An electronics tray hangs from the rear end of a round underwater housing. Its front end, the nose, needs a prop inside the front flange, which is pushed on last, blind, from ahead. By then the nose may have sagged by up to 10 mm.

Datum: the housing's axis; z ahead, from the nose's two screws.

- Tray nose: 30 wide, underside 1.5 below the axis. Two M3 screws, 9 either side of the middle, reach 5 below it.
- Flange: bore 104, from z = -13 to z = 29.
- A circuit board, 66 wide, runs above through the same bore; its underside lies 26.5 above the axis.

The load is up to 15 N downward as the vehicle is hoisted. Dry air, warm from the electronics. 25 a year.

The flange must find the tray by itself, so the prop is a rim that fits the bore and has a cone ahead of it. Over 22 mm the 30° cone shrinks the radius from 51.7 to 39 mm. That catches a nose hanging up to about 12 mm low and lifts it as the flange slides on. At rest 0.3 mm of play remains all round.

A full ring would cut through the circuit board. The rim spans only the lower 240°, and its ends stay just below the board.

Two 6 mm spokes carry the load from the rim to a block, 30 mm wide and 10 mm high, under the nose. The block has two 4 mm holes, 7 mm deep, for threaded inserts.

Rim, cone, spokes and block in one piece would be awkward to mill, and 15 N is little. PA12, printed from powder, does it without tooling.

CAD program (build123d, mm):

```python
"""Tray support. Carries the tray's nose in the front flange's bore; z points ahead, y up, and the origin lies on the housing's axis."""

import math
from build123d import *

SIDES = (1, -1)  # either side of the middle
INSERT_WALL = 0.5
FLANGE_BORE = 104
TRAY_THICK = 3
TRAY_NOSE = [(-102, 35), (-118, 15)]  # place along the vehicle (the screws are at -108) and half width of the two steps
TRAY_TOP = TRAY_THICK / 2
SUPPORT_X, SUPPORT_THICK, SUPPORT_WALL, SUPPORT_PLAY, SUPPORT_ARC = -108, 8, 6, 0.3, 240
SUPPORT_CONE, SUPPORT_SLOPE, SUPPORT_TIP = 22, 30, 3  # lifts a sagging tray into the flange's bore
STAND_SCREWS = [(SUPPORT_X, s * 9) for s in SIDES]


def spun(profile):
    """The section of a turned piece, from its corners (radius, z)."""
    with BuildSketch(Plane.XZ) as sketch:
        with BuildLine():
            Polyline(*profile, close=True)
        make_face()
    return sketch.sketch


def facing(origin, way):
    """A place whose z points along way."""
    return Plane(origin, z_dir=way).location


rim, half = FLANGE_BORE / 2 - SUPPORT_PLAY, SUPPORT_THICK / 2
tip = rim - SUPPORT_CONE * math.tan(math.radians(SUPPORT_SLOPE))
with BuildPart() as part:
    section = spun([(rim - SUPPORT_WALL, -half), (rim, -half), (rim, 0), (tip, SUPPORT_CONE), (tip - SUPPORT_TIP, SUPPORT_CONE), (rim - SUPPORT_WALL, half)])
    revolve(section.rotate(Axis.Z, -90 - SUPPORT_ARC / 2), Axis.Z, SUPPORT_ARC)
    with BuildSketch():
        with PolarLocations(SUPPORT_WALL, 2, start_angle=-135, angular_range=180):
            Rectangle(rim - 2 * SUPPORT_WALL + 1, SUPPORT_WALL, align=(Align.MIN, Align.CENTER))
        with Locations((0, -TRAY_TOP)):
            Rectangle(2 * TRAY_NOSE[1][1], SUPPORT_THICK + 2, align=(Align.CENTER, Align.MAX))
    extrude(amount=half, both=True)
    with Locations(*[facing((y, -TRAY_TOP, 0), (0, 1, 0)) for _, y in STAND_SCREWS]):
        Hole(3 / 2 + INSERT_WALL, 7)

result = part.part
```
